This shaft carries a motor's rotor and, far below, a coolant pump's impeller. There is no bearing in the liquid. Heights are from the lower bearing's top face.

- 6203 bearing (17 mm bore): −12 to 0, above an 18 mm hole in the frame.
- Rotor core, 22 mm bore: +59 to +109.
- Governor base, 21 mm bore: +141.6 to +151.6, set up to 2 mm either way. A sleeve of 20.3 mm bore slides above it.
- 6202 bearing (15 mm bore): +215 to +226.
- Impeller: 12 mm blind bore, 18.5 mm deep, floor at −286 with 0.75 mm of shims (0 to 1.5 mm possible). A 3 mm cross pin at −270.5 drives it and an M5 screw holds it from below.

Expect 3,450 rpm, 1.3 N m, 100 N downward and 20 N sideways at the impeller, which has 1 mm of radial room. Count 0.3 kg as vibrating there. Yearly need: 3,000.

Stiffness decides the diameter. The impeller hangs about 282 mm below the lower bearing's middle. At 16 mm, 20 N bends the end by 20 × 282³ / (3 × 210,000 × 3,217) = 0.22 mm, and flexing between the bearings adds 0.05 mm. That is 74 N/mm, and √(74,000 / 0.3) gives about 4,700 rpm, above running speed. A 14 mm shaft, 0.025 kg lighter in that sum, would fall to about 3,950 rpm. Bending stress at the bearing is only 5,640 / 402 = 14 MPa, so plain C45 is enough, turned and then ground.

The 24 mm collar rests on the lower bearing, passes weight and thrust into it, and stops the rotor at its upper end. Above it the steps fall from 22.04 to 21.1, 20 and 15.01 mm, so each part slides freely to its own seat. The governor's step is knurled.

The 11.98 mm impeller seat is 19.25 mm long. The hub therefore never reaches the 16 mm step, and the shims alone set its height.

The part in CadQuery (millimetres):

```python
"""Shaft, upright, its lower end at z = 0, which is 285.25 below the lower bearing's top face.

The tops in STEPS, like LOWER_Z and CORE_Z, count from the pump's underside, 299 below that face.
"""

import cadquery as cq

COVER_T = 5
CHAMBER_Z = 18
SHELL_Z = 325
SHELL_L = 174
SHIELD_Z = SHELL_Z + SHELL_L
BOARD_BOSS_Z = -6
LOWER = (17, 24.4, 40, 12)
LOWER_Z = 287
UPPER, UPPER_Z = (15, 21.4, 35, 11), 514
CORE_Z = 358
CORE_L = 50
ROTOR_BORE = 22
HUB_L = 21
HUB_FLOOR = 2.5
WEB_T = 2
WEB_Z = (COVER_T + CHAMBER_Z - WEB_T) / 2
SHIMS, SHIM_T = 3, 0.25  # none to six between the shaft's end and the hub's floor set the vane gaps
PIN_D = 3
PIN_Z = 28.5
BOARD = (16, 116, 2.5)
LEAF_T = 0.5
LEAF_STEP = 4.4
BUTTON_H = 2.5
BOARD_Z = SHIELD_Z + BOARD_BOSS_Z - BOARD[2]
LEAF_Z = BOARD_Z - LEAF_STEP
BASE_BORE = 21
BASE_H = 10
SLEEVE_Z = 26
SLEEVE_H = 16.5
GOVERNOR_Z = LEAF_Z - LEAF_T - BUTTON_H - SLEEVE_H - SLEEVE_Z
SHAFT_Z, SHAFT_TAP = WEB_Z + HUB_FLOOR + SHIMS * SHIM_T, (5, 8.5, 4.2, 10)
STEPS = {
    "impeller": (11.98, WEB_Z + HUB_L + 1.5),
    "column": (16, LOWER_Z - 1),
    "lower bearing": (LOWER[0] + 0.01, LOWER_Z + LOWER[3]),
    "collar": (24, CORE_Z),
    "rotor": (ROTOR_BORE + 0.04, CORE_Z + CORE_L + 1),
    "governor": (BASE_BORE + 0.1, GOVERNOR_Z + BASE_H),  # knurled
    "sleeve": (20, UPPER_Z),
    "upper bearing": (UPPER[0] + 0.01, UPPER_Z + UPPER[3] + 1),
}
LEAD_IN = 0.4


def turned(*corners):
    """A solid of revolution about z from corners (radius, z)."""
    return cq.Workplane("XZ").polyline(corners).close().revolve(360, (0, 0, 0), (0, 1, 0))


def tapped(d, thread, core, depth):
    """A blind tapped hole from z = 0 upward, ending in the drill's point."""
    return turned((0, 0), (d / 2, 0), (d / 2, thread), (core / 2, thread), (core / 2, depth), (0, depth + 0.3 * core))


def shaft_outline():
    """Corners (radius, z) from the lower end, each step with its lead-in."""
    corners, last, z = [], 0, 0
    for d, top in [*STEPS.values(), (0, 0)]:
        r = d / 2
        if r > last:
            corners += [(last, z), (r - LEAD_IN, z), (r, z + LEAD_IN)]
        else:
            corners += [(last, z - LEAD_IN), (last - LEAD_IN, z), (r, z)]
        last, z = r, top - SHAFT_Z
    return corners


pin_hole = (
    cq.Workplane("XZ", origin=(0, 0, PIN_Z - SHAFT_Z))
    .circle(PIN_D / 2)
    .extrude(STEPS["impeller"][0], both=True)
)

result = turned(*shaft_outline()).cut(tapped(*SHAFT_TAP)).cut(pin_hole)
```
